A robot's forearm links a rolling hub at the elbow to the wrist, and a 25 mm drive tube turns along its axis. Measured from the hub's face, the hub offers a 100 mm spigot, 4 mm high, and six M8 threads on a 120 mm circle; the wrist begins at 434 mm with six M6 threads on a 114 mm circle and a sleeve flange 80 mm across that stands 6 mm into the forearm, its four M4 screw heads 4 mm further, and each circle has a 6 mm dowel at 30°. The hub end sees up to 475 N m of bending and 216 N m of torque, a fixed stop 99 to 119 mm from the axis and 0 to 16 mm ahead of the hub's face must catch the forearm as it rolls, two M5 clips for an air tube sit along one side, the air carries forge scale, and 300 are made a year. Angles run anticlockwise from the clips' side, seen from the wrist. The roll, J4, goes 170° either way from zero; there the stop stands at 90°, and a 4 mm hole in the elbow's rim at 0°, 12 mm behind the hub's face, needs a mate in the forearm for the gauge that sets the zero.

The forearm is a pipe with two wide ends, and its weight hangs on the joint behind it. I cast it in A356 round one core and turn both ends.

The slim part tapers from 97 to 92 mm outside with a 7 mm wall. Even if the full 475 N m reached its thin end, the stress would be 475,000 / 36,900 mm³ = 13 MPa, so stiffness and a sound casting set the wall, not strength. The hub end flares to 180 mm and the wrist end to 136 mm, to take the bolt circles.

Both sets of threads lie in the neighbours, so the screw heads must sit in the forearm. Six pockets at each end, milled from outside, let the screws be laid in from the side. They clamp 70 mm of metal at the hub and 42 mm at the wrist.

A cast lug reaches 106 mm from the axis and overlaps the stop by 7 mm. At 216 N m it takes 216 / 0.1025 = 2.1 kN.

CAD program (FreeCAD, mm):

```python
"""Forearm."""

import math

import FreeCAD as App
import Part
from FreeCAD import Vector

FORE_L = 820  # elbow to wrist centre
X, Y, Z = Vector(1, 0, 0), Vector(0, 1, 0), Vector(0, 0, 1)
DRAFT = 1.5
LEAD = 0.8  # lead-in of bores in castings
PITCH = {5: 0.8}
CLEAR = {6: 6.6, 8: 9}
DOWEL = (6, 16)  # clocks one link on the next


def around(z, pcd, angles):
    """A bolt circle about Z: holes at the listed angles."""
    return [Vector(pcd / 2 * math.cos(math.radians(a)), pcd / 2 * math.sin(math.radians(a)), z) for a in angles]


def block(x, y0, y1, z0, z1, r):
    """The outline of a rounded rectangle that stands across X."""
    k = r * (1 - math.sqrt(0.5))
    return Part.Wire([
        Part.makeLine(Vector(x, y0 + r, z0), Vector(x, y1 - r, z0)),
        Part.Arc(Vector(x, y1 - r, z0), Vector(x, y1 - k, z0 + k), Vector(x, y1, z0 + r)).toShape(),
        Part.makeLine(Vector(x, y1, z0 + r), Vector(x, y1, z1 - r)),
        Part.Arc(Vector(x, y1, z1 - r), Vector(x, y1 - k, z1 - k), Vector(x, y1 - r, z1)).toShape(),
        Part.makeLine(Vector(x, y1 - r, z1), Vector(x, y0 + r, z1)),
        Part.Arc(Vector(x, y0 + r, z1), Vector(x, y0 + k, z1 - k), Vector(x, y0, z1 - r)).toShape(),
        Part.makeLine(Vector(x, y0, z1 - r), Vector(x, y0, z0 + r)),
        Part.Arc(Vector(x, y0, z0 + r), Vector(x, y0 + k, z0 + k), Vector(x, y0 + r, z0)).toShape(),
    ])


def spun(points):
    """A profile of (radius, z) or (radius, z, corner radius), revolved about Z."""
    corners = []
    for before, point, after in zip(points[-1:] + points[:-1], points, points[1:] + points[:1]):
        p = Vector(0, point[0], point[1])
        if len(point) == 2:
            corners.append([p])
            continue
        r = point[2]
        a = (Vector(0, before[0], before[1]) - p).normalize()
        b = (Vector(0, after[0], after[1]) - p).normalize()
        half = a.getAngle(b) / 2
        reach = r / math.tan(half)
        middle = (a + b).normalize() * (r / math.sin(half) - r)
        corners.append([p + a * reach, p + middle, p + b * reach])
    edges = []
    for corner, following in zip(corners, corners[1:] + corners[:1]):
        if len(corner) == 3:
            edges.append(Part.Arc(*corner).toShape())
        edges.append(Part.makeLine(corner[-1], following[0]))
    return Part.Face(Part.Wire(edges)).revolve(Vector(0, 0, 0), Z, 360)


def drilled(axis, spots, d, depth, above=0):
    """Round holes. spots lie on the finished face, axis points out of it."""
    return [Part.makeCylinder(d / 2, depth + above, p + axis * above, axis * -1) for p in spots]


def tapped(axis, spots, m, depth):
    """Threads at their nominal size, with the core hole below."""
    pitch = PITCH[m]
    return drilled(axis, spots, m, depth) + drilled(axis, spots, m - pitch, depth + 3 * pitch)


def bored(z, way, d, depth):
    """An H7 seat with a lead-in, from z along way."""
    r = d / 2
    return spun([(0, z), (r + LEAD, z), (r, z + way * LEAD), (r, z + way * depth), (0, z + way * depth)])


NOSE_X = 122
FORE_X, WRIST_X = NOSE_X + 2, -262  # its ends, from the elbow and from the wrist centre
TUBE_L = FORE_L + WRIST_X - FORE_X
COLLAR_R, HUB_PCD, COLLAR_PCD, HUB_SPIGOT, SLEEVE_FLANGE = 68, 120, 114, 100, 80
FORE_SKIN = [(90, -8), (90, 22, 10), (48.5, 108, 40), (46, 362, 30), (COLLAR_R, 402, 12), (COLLAR_R, TUBE_L + 8)]
FORE_BORE = [(47, -8), (46, 60, 30), (41.5, 110, 60), (39, 360, 60), (37, 400, 60), (37, TUBE_L + 8)]
FORE_SEATS = (70, TUBE_L - 42)  # where the screws' heads bear
FORE_SCREWS, FORE_DOWEL, POCKET_R = range(0, 360, 60), [30], 3
POCKETS = [(52.5, 20, FORE_SEATS[0], 112), (48, 22, 356, FORE_SEATS[1])]  # for the heads: floor, width, from z, to z
HOSE_CLIPS = [Vector(53, 0, z) for z in (170, 290)]


def forearm_body():
    skin = spun([(0, -8), *FORE_SKIN, (0, TUBE_L + 8)])

    # lug that meets the J4 stop
    t = 6 * math.tan(math.radians(DRAFT))
    sections = [block(x, -106 + g, -70 - g, -8 + g, 20 - g, 5 - g) for x, g in ((-6, t), (0, 0), (6, t))]
    lug = Part.makeLoft(sections, True, True)
    lug = lug.makeFillet(2, [e for e in lug.Edges if abs(abs(e.CenterOfMass.x) - 6) < 0.001])

    # bosses for the hose clips
    tip = 9 - 12 * math.tan(math.radians(5))
    pegs = [Part.makeCone(9, tip, 12, spot - X * 12, X) for spot in HOSE_CLIPS]

    # rear face and front face
    length = Part.makeBox(200, 220, TUBE_L, Vector(-100, -118, 0))
    body = skin.multiFuse([lug, *pegs]).common(length).removeSplitter().Solids[0]

    # inside corners round the lug and the bosses
    nooks = []
    for e in body.Edges:
        c = e.CenterOfMass
        at_lug = abs(c.x) < 6.1 and -90.1 < c.y < -89
        at_peg = 46 < c.x < 49 and abs(c.y) < 10
        if at_lug or at_peg:
            nooks.append(e)
    return body.makeFillet(2, nooks)


def forearm_room():
    return spun([(0, -8), *FORE_BORE, (0, TUBE_L + 8)])


arm = forearm_body().cut(forearm_room())

for floor, width, z0, z1 in POCKETS:
    pocket = Part.Face(block(floor, -width / 2, width / 2, z0, z1, POCKET_R)).extrude(X * 30)
    for angle in FORE_SCREWS:
        arm = arm.cut(pocket.rotated(Vector(0, 0, 0), Z, angle))

FORE_CUTS = {
    "hub screws": drilled(Z * -1, around(0, HUB_PCD, FORE_SCREWS), CLEAR[8], FORE_SEATS[0] + 1),
    "wrist screws": drilled(Z, around(TUBE_L, COLLAR_PCD, FORE_SCREWS), CLEAR[6], TUBE_L - FORE_SEATS[1] + 1),
    "clip screws": tapped(X, HOSE_CLIPS, 5, 8.5),
    "hub seat": [bored(0, 1, HUB_SPIGOT, 5)],
    "sleeve seat": [bored(TUBE_L, -1, SLEEVE_FLANGE, 13)],
    "hub dowel": drilled(Z * -1, around(0, HUB_PCD, FORE_DOWEL), DOWEL[0], DOWEL[1] / 2 + 1),
    "wrist dowel": drilled(Z, around(TUBE_L, COLLAR_PCD, FORE_DOWEL), DOWEL[0], DOWEL[1] / 2 + 1),
    # With its axis at zero, this hole and its mate in the next link stand side by side and take the two pins of the mastering gauge
    "J4 zero": drilled(X, [Vector(90, 0, 9)], 4, 7, 2),
}
for tools in FORE_CUTS.values():
    for tool in tools:
        arm = arm.cut(tool)

result = arm
Part.show(result)
```
